Each of a submersible's three propellers is held on its shaft by one nut, which technicians undo on site to change a shaft seal.
- The nut seats on a spring washer, 7.6 mm across and 0.9 mm thick.
- The stainless shaft has an M4 thread that stands 5.9 mm above this washer, with a 0.5 mm chamfer at its tip.
- Tightening torque is 1.2 N m.
- The spanner in the vehicle's tool kit is 7/16 inch (11.11 mm).
- It turns at up to 3,600 rpm in fresh and sea water, where loose line and weed drift past, so nothing sharp may stand out.
- Needed: 750 a year.

The shaft end has to be covered, so this is a closed nut with a round cap. It is turned from 11.11 mm hexagon bar, which gives the spanner flats without milling. Stainless 316 stands up to sea water and matches the shaft; a little grease keeps the two from seizing.

The blind M4 thread is 7.3 mm deep. The shaft enters 5.9 mm, so the nut clamps on the washer before the shaft can touch bottom. At 1.2 N m the clamping force is about 1.2 / (0.2 x 0.004) = 1.5 kN.

The hexagon is 5.5 mm high with chamfered corners. Above it a 10.6 mm cap ends in a full hemisphere that sheds line and weed. The whole nut is 12.5 mm high, and 2.9 mm of metal remains over the point of the drilled hole.

The part in CadQuery (millimetres):

```python
"""Propeller nut."""

import math

import cadquery as cq

M4 = (4, 0.7)
PROP_NUT_AF, PROP_NUT_HEX, PROP_NUT_H, PROP_NUT_THREAD = 11.11, 5.5, 12.5, 7.3  # 7/16 inch across flats
DOME_R = 5.3

turned = (
    cq.Workplane("XZ")
    .moveTo(M4[0] / 2, 0)
    .lineTo(PROP_NUT_AF / 2, 0)
    .lineTo(13 / 2, 0.6)
    .lineTo(13 / 2, PROP_NUT_HEX - 0.7)
    .lineTo(DOME_R, PROP_NUT_HEX)
    .lineTo(DOME_R, PROP_NUT_H - DOME_R)
    .threePointArc(
        (DOME_R * math.sqrt(0.5), PROP_NUT_H - DOME_R + DOME_R * math.sqrt(0.5)),
        (0, PROP_NUT_H),
    )
    .lineTo(0, PROP_NUT_THREAD + 2.3)
    .lineTo(3.3 / 2, PROP_NUT_THREAD + 1.3)
    .lineTo(3.3 / 2, PROP_NUT_THREAD)
    .lineTo(M4[0] / 2, PROP_NUT_THREAD)
    .close()
    .revolve(360, (0, 0), (0, 1))
)

hexagon = (
    cq.Workplane("XY")
    .polygon(6, PROP_NUT_AF / math.cos(math.pi / 6))
    .extrude(2 * PROP_NUT_H)
)

result = turned.intersect(hexagon)
```
